Front half of a reducer's turning carrier, and the face that the robot link bolts to. z runs back from that face.
- Link: 18 M6 on an 84 circle, the first on the line of the cross's flats, and a 5 mm dowel on 74, 290 degrees on from it, clockwise as seen on the face. Three M3 on 66, at 30, 150 and 270 degrees, hold a cable guard tube.
- Seals: one lip runs on 100 across at z 2.7 to 6.7; a 45 x 57 x 5 seal sits inside from z 1.
- Main rollers, 7.5 thick: between this part and a 108 track, and between this part and a ring face at z 18.
- Shaft: 48 across, on 4 x 6 rollers at z 9.3 to 15.4, whose front ends need a stop.
- A sliding cross at z 17 to 25 needs facing flats 24 apart.
- Two discs, z 25.1 to 46.9, orbit by 0.5. Four windows in them, 13.2 wide at radius 39.6, with end centres 28 and 45 degrees off the line of the cross's flats, let this part reach the rear flange at z 47.3, which is held by four M6 at the 45 degree centres and four 6 mm pins at the 28 degree ones.

Emergency torque is 1,000 N m, half of it from the rear flange, which tilting also pushes sideways with up to 26.7 kN. 600 a year.

The rollers run directly on this part, so it is 100Cr6, turned with a tall ring that is milled down to four posts, then hardened and ground.

The journal is 108 − 2 × 7.5 = 93, with a collar at z 10.5 as axial track. Inside, a 56 bore takes the shaft's rollers, and a 53 rib stops their ends.

Posts 11.6 wide leave 0.8 a side in the windows, or 0.3 once the discs have swung by 0.5. Each passes 500 / 0.0396 / 4 = 3.2 kN. Over the 22.6 mm above its foot that gives about 90 MPa at the root. Tilting is harder on them: 26.7 / 4 = 6.7 kN each, up to about 360 MPa across the thin side.

The feet are widened into pads 7.8 high. Their flats guide the cross, and a 0.6 chamfer gathers in its rollers. They end 0.4 short of the disc.

The inside corner where the pads meet the flange has a radius of 0.3. Tilting has a lever of 30.4 mm there and gives just over 400 MPa, and hardened 100Cr6 can crack from a sharp corner. With 0.3 on a thickness of 11.6 the peak is still about three times that, some 1,200 MPa, but the hardened steel yields only above 1,700. That covers a rare full load. Reversed millions of times, the steel bears only some 700 to 900 MPa, so full tilting to and fro with every move could still crack the corner. Along the flats a larger radius would foul the cross's rollers, which have 0.3 chamfers and can sink to the flange. The curved sides have the same radius, so that one cutter does the whole foot.

The link's M6 threads are 8 deep; with their drill points they stop 4.4 short of the inner face. The post ends are ground last, which sets the axial preload of the main rows.

The part in CadQuery (millimetres):

```python
"""Output flange."""

import math
import cadquery as cq

PLAY = 0.1  # end play of each face in the stack
REAM_STOCK = 0.2
EDGE = 0.5  # chamfer of rims and lead-ins
BREAK = 0.3  # chamfer of small rims
MIDDLE = 36
RIB_W, RING_W, CROSS_W = 22, 7, 8  # the case's grooved rib, each axial ring and each cross
MAIN_D = 7.5
RIB_Z = MIDDLE - RIB_W / 2
RING_Z, CROSS_Z = RIB_Z - RING_W, RIB_Z - CROSS_W
COLLAR_Z = RING_Z - MAIN_D  # axial track of the output flange
FLOOR_Z = CROSS_Z - PLAY  # inner face of the output flange
RACE_D = 108  # the output seal's seat, which runs on as the case's radial track
JOURNAL_D = RACE_D - 2 * MAIN_D
COLLAR_D = RACE_D - 0.4
TRACK_EDGE = 0.2  # chamfer at the rims of the axial tracks
TRACK_ROOT = 0.3  # radius between the output flange's journal and its collar
OUTPUT_SEAL = (100, RACE_D, 4)
FRONT_SEAL, FRONT_SEAL_Z = (45, 57, 5), 1
SHAFT_D = 48
ROLLER_D = 4
SUPPORT_RACE_D, SUPPORT_LEAD = SHAFT_D + 2 * ROLLER_D, 0.8
SUPPORT_Z, SUPPORT_RIB_D = 9.3, 53
FACE_EDGE, COLLAR_BACK_Z = 0.8, 7.3
OUTPUT_CIRCLE, OUTPUT_HOLES, OUTPUT_THREAD = 84, 18, 6
OUTPUT_DEPTH = 8
TUBE_CIRCLE, TUBE_ANGLES, TUBE_THREAD = 66, (30, 150, 270), 3  # hold the host's cable guard tube
TUBE_DEPTH = 6
DOWEL_CIRCLE, DOWEL_ANGLE, DOWEL_D = 74, 290, 5  # H7
DOWEL_DEPTH = 6
POST_R, POST_W, PIN_ANGLE, BOLT_ANGLE = 39.6, 11.6, 28, 45
PAD_H, PAD_CORNER = 7.8, 0.8
PAD_ROOT = 0.3  # radius round the foot of each pad, no larger than the chamfer of the cross's rollers
JOINT_Z = 2 * MIDDLE - FLOOR_Z - PAD_H  # where the posts meet the input flange's pads; they are ground to set the axial preload
BOLT_D = 6
BOLT_DEPTH = 15
PIN_D = 6
PIN_DEPTH = 10
PIN_SEAT_D = PIN_D - 0.005
PIN_RUN_OUT = 0.6  # the ground seat ends so far above the floor
REACH_R = 45.8  # of the cross's arms, inside the axial ring
ARM_W = 16
GUIDE_W = ARM_W + 2 * ROLLER_D  # between two pads
GUIDE_LEAD = 0.6  # chamfer of each pad, which gathers in the rollers
PITCH = {3: 0.5, 4: 0.7, 5: 0.8, 6: 1}  # ISO coarse threads


def polar(radius, angle):
    return radius * math.cos(math.radians(angle)), radius * math.sin(math.radians(angle))


def circle_of(diameter, angles):
    return [polar(diameter / 2, angle) for angle in angles]


def spaced(count):
    return [360 * k / count for k in range(count)]


def quadrants(angle):
    """The angle and its three mirror images."""
    return angle, 180 - angle, 180 + angle, 360 - angle


OUTPUT_SPOTS = circle_of(OUTPUT_CIRCLE, spaced(OUTPUT_HOLES))
TUBE_SPOTS = circle_of(TUBE_CIRCLE, TUBE_ANGLES)
DOWEL_SPOTS = circle_of(DOWEL_CIRCLE, [DOWEL_ANGLE])
BOLT_SPOTS = circle_of(2 * POST_R, quadrants(BOLT_ANGLE))
PIN_SPOTS = circle_of(2 * POST_R, quadrants(PIN_ANGLE))


def turned(corners):
    """A turned solid, from the (diameter, z) corners of half its section."""
    points = [(d / 2, z) for d, z in corners]
    return cq.Workplane("XZ").polyline(points).close().revolve(360, (0, 0, 0), (0, 1, 0))


def point_length(d):
    """Height of a 118 degree drill point."""
    return d / 2 / math.tan(math.radians(59))


def drill_depth(d, depth):
    """A blind thread is drilled three pitches deeper."""
    return depth + 3 * PITCH[d]


def blind_hole(d, depth, tapped=True, edge=0):
    """A tapped or reamed blind hole from z = 0 toward +z, with its drill point."""
    core, floor = (d - PITCH[d], drill_depth(d, depth)) if tapped else (d - REAM_STOCK, depth + 1)
    mouth = [(d + 2 * edge, 0), (d, edge)] if edge else [(d, 0)]
    return turned([(0, 0), *mouth, (d, depth), (core, depth), (core, floor), (0, floor + point_length(core))])


def pin_seat():
    """A ground hole with a flat floor, from z = 0 toward +z."""
    core, ground = PIN_D - REAM_STOCK, PIN_DEPTH - PIN_RUN_OUT
    return turned([(0, 0), (PIN_SEAT_D + 2 * BREAK, 0), (PIN_SEAT_D, BREAK), (PIN_SEAT_D, ground), (core, ground), (core, PIN_DEPTH), (0, PIN_DEPTH)])


def on_face(hole, z, spots, backward=False):
    """The hole at each spot of the face at z."""
    if backward:
        hole = hole.rotate((0, 0, 0), (1, 0, 0), 180)
    solid = hole.val()
    return cq.Workplane("XY", origin=(0, 0, z)).pushPoints(spots).eachpoint(lambda spot: solid.moved(spot), True)


def four_fold(quarter):
    """A solid in the first quadrant, and its three mirror images."""
    return quarter.mirror("XZ", union=True).mirror("YZ", union=True)


def kidney(start, end, z, height):
    """A round-ended arc slot of the posts' width, standing on z."""
    inner, outer, middle = POST_R - POST_W / 2, POST_R + POST_W / 2, (start + end) / 2

    def tip(angle, way):
        (x, y), (dx, dy) = polar(POST_R, angle), polar(POST_W / 2, angle + way)
        return x + dx, y + dy

    return (
        cq.Workplane("XY", origin=(0, 0, z))
        .moveTo(*polar(outer, start))
        .threePointArc(polar(outer, middle), polar(outer, end))
        .threePointArc(tip(end, 90), polar(inner, end))
        .threePointArc(polar(inner, middle), polar(inner, start))
        .threePointArc(tip(start, -90), polar(outer, start))
        .close()
        .extrude(height)
    )


def flange_pads():
    """The feet of the posts: their flats guide the cross along x."""
    pad = (
        kidney(0, BOLT_ANGLE, FLOOR_Z, PAD_H)
        .cut(cq.Workplane("XY").box(2 * REACH_R, GUIDE_W, 2 * JOINT_Z))
        .edges("|Z").edges("<Y").fillet(PAD_CORNER)
    )
    return four_fold(pad)


def guide_lead():
    """What the lead-ins take off two pairs of pads whose flats run along x."""
    return (
        cq.Workplane("YZ", origin=(0, 0, FLOOR_Z + PAD_H))
        .polyline([(-GUIDE_W / 2 - GUIDE_LEAD, 0), (-GUIDE_W / 2, -GUIDE_LEAD), (GUIDE_W / 2, -GUIDE_LEAD), (GUIDE_W / 2 + GUIDE_LEAD, 0)])
        .close()
        .extrude(REACH_R, both=True)
    )


def is_circle(edge, diameter, z):
    return edge.geomType() == "CIRCLE" and math.isclose(2 * edge.radius(), diameter, abs_tol=1e-5) and math.isclose(edge.Center().z, z, abs_tol=1e-5)


FLANGE_TRACKS = [(COLLAR_D, COLLAR_Z - TRACK_EDGE), (COLLAR_D - 2 * TRACK_EDGE, COLLAR_Z), (JOURNAL_D, COLLAR_Z), (JOURNAL_D, FLOOR_Z - BREAK), (JOURNAL_D - 2 * BREAK, FLOOR_Z)]
FLANGE_SEAT = [(SUPPORT_RIB_D, SUPPORT_Z), (SUPPORT_RACE_D, SUPPORT_Z), (SUPPORT_RACE_D, FLOOR_Z - SUPPORT_LEAD), (SUPPORT_RACE_D + 2 * SUPPORT_LEAD, FLOOR_Z)]
OUTPUT_OUTSIDE = [(OUTPUT_SEAL[0] - 2 * FACE_EDGE, 0), (OUTPUT_SEAL[0], FACE_EDGE), (OUTPUT_SEAL[0], COLLAR_BACK_Z),
                  (COLLAR_D - 2 * BREAK, COLLAR_BACK_Z), (COLLAR_D, COLLAR_BACK_Z + BREAK), *FLANGE_TRACKS]
OUTPUT_INSIDE = [(FRONT_SEAL[1] + 2 * EDGE, 0), (FRONT_SEAL[1], EDGE), (FRONT_SEAL[1], FRONT_SEAL_Z + FRONT_SEAL[2]),
                 (SUPPORT_RIB_D, FRONT_SEAL_Z + FRONT_SEAL[2]), *FLANGE_SEAT]

posts = four_fold(kidney(PIN_ANGLE, BOLT_ANGLE, FLOOR_Z + PAD_H, JOINT_Z - FLOOR_Z - PAD_H))
holes = [on_face(blind_hole(OUTPUT_THREAD, OUTPUT_DEPTH), 0, OUTPUT_SPOTS),
         on_face(blind_hole(TUBE_THREAD, TUBE_DEPTH), 0, TUBE_SPOTS),
         on_face(blind_hole(DOWEL_D, DOWEL_DEPTH, tapped=False), 0, DOWEL_SPOTS),
         on_face(blind_hole(BOLT_D, BOLT_DEPTH, edge=BREAK), JOINT_Z, BOLT_SPOTS, backward=True),
         on_face(pin_seat(), JOINT_Z, PIN_SPOTS, backward=True)]

flange = (
    turned(OUTPUT_OUTSIDE + OUTPUT_INSIDE[::-1])
    .edges().filter(lambda e: is_circle(e, JOURNAL_D, COLLAR_Z)).fillet(TRACK_ROOT)
    .union(flange_pads())
    # The closed edges at this height are the flange's own rims
    .edges().filter(lambda e: math.isclose(e.Center().z, FLOOR_Z, abs_tol=1e-5) and not e.IsClosed()).fillet(PAD_ROOT)
    .cut(guide_lead())
    .union(posts)
    .faces(">Z").edges().chamfer(EDGE)
)
for hole in holes:
    flange = flange.cut(hole)

result = flange
```
